Needed: 1,500 a year of a closure for the drain outlet on the front of a laboratory chiller. The user takes it off by hand to empty the bath and screws it back on.

Distances count back from the outlet's end face.
- Outlet: M12x1 male thread, 9 mm long, then a 2 mm relief; a 16 mm shoulder stands at 11 mm
- The end face is flat, with a 7 mm bore
- A rubber disc, 10.8 mm across and 2.5 mm thick, is glued to the floor inside this part and seals on the end face when squeezed to 2 mm
- An overflow nozzle, at most 14 mm across beside this part, runs parallel with its axis 26 mm above
- Contents: water or glycol at −20 to 100 °C, at most 0.2 m above the outlet
- Fingers only, no tool

The pressure is only 0.02 bar, so strength decides nothing here; fingers and seal do. I turn the cap from stainless 304 bar, which bears the glycol, and passivate it.

It is 20 mm across and 13 mm long. The rim is knurled for grip, though drawn plain, and both edges are chamfered 0.7 mm. Up to the overflow nozzle 26 − 10 − 7 = 9 mm remains.

The blind bore is 10 mm deep: 8 mm for the outlet and 2 mm for the squeezed disc. The mouth then stops 3 mm short of the 16 mm shoulder, so the cap always tightens on the rubber and never on metal.

The thread takes the first 7 mm, which gives seven turns of engagement. The last 3 mm are undercut to 12.3 mm. There the threading tool runs out, and the disc has room to spread. A 3 mm floor closes the end.

One hazard stands: no valve shuts the outlet behind the cap, so a bath at 100 °C runs over the fingers as soon as the cap comes loose. No shape of the cap cures that, so the user must bring the bath to 20 to 40 °C first, then unscrew. I ask the designer of the chiller's front cover for a label of 50 x 20 mm to the right of the outlet: "Hot liquid: drain only at 20 to 40 °C". It starts 16 mm from the outlet's axis, so the cap, which reaches 10 mm, leaves it in sight. I ask the manual's writer to put the same warning ahead of the steps for emptying the bath.

CAD program (build123d, mm):

```python
"""Drain cap. Its mouth is at z = 0 and its closed end at z = 13; the outlet's end face stands at z = 8."""

from math import radians, tan
from build123d import *

DRAIN_THREAD = 12
DRAIN_CAP_D = 20
SQUEEZED = 2
CAP_GRIP = 8
CAP_H = 13
CAP_DEEP, UNDERCUT, LEAD_IN = CAP_GRIP + SQUEEZED, (0.3, 3), 0.7
CUT = Mode.SUBTRACT
LOW = (Align.CENTER, Align.CENTER, Align.MIN)
X = Vector(1, 0, 0)
Z = Vector(0, 0, 1)


def rod(d, z0, z1, mode=Mode.ADD, draft=0):
    """A round from z0 to z1 that is d across at z0 and narrows from there by its draft."""
    with Locations(Plane((0, 0, z0), x_dir=X, z_dir=Z * (z1 - z0))):
        if draft:
            Cone(d / 2, d / 2 - abs(z1 - z0) * tan(radians(draft)), abs(z1 - z0), align=LOW, mode=mode)
        else:
            Cylinder(d / 2, abs(z1 - z0), align=LOW, mode=mode)


def cap_bore(d):
    """A blind thread of 1 mm pitch with its undercut."""
    rod(d, 0, CAP_DEEP, CUT)
    rod(d + UNDERCUT[0], CAP_DEEP - UNDERCUT[1], CAP_DEEP, CUT)


with BuildPart() as cap:
    rod(DRAIN_CAP_D, 0, CAP_H)
    chamfer(cap.edges().filter_by(GeomType.CIRCLE), LEAD_IN)
    cap_bore(DRAIN_THREAD)

result = cap.part
```
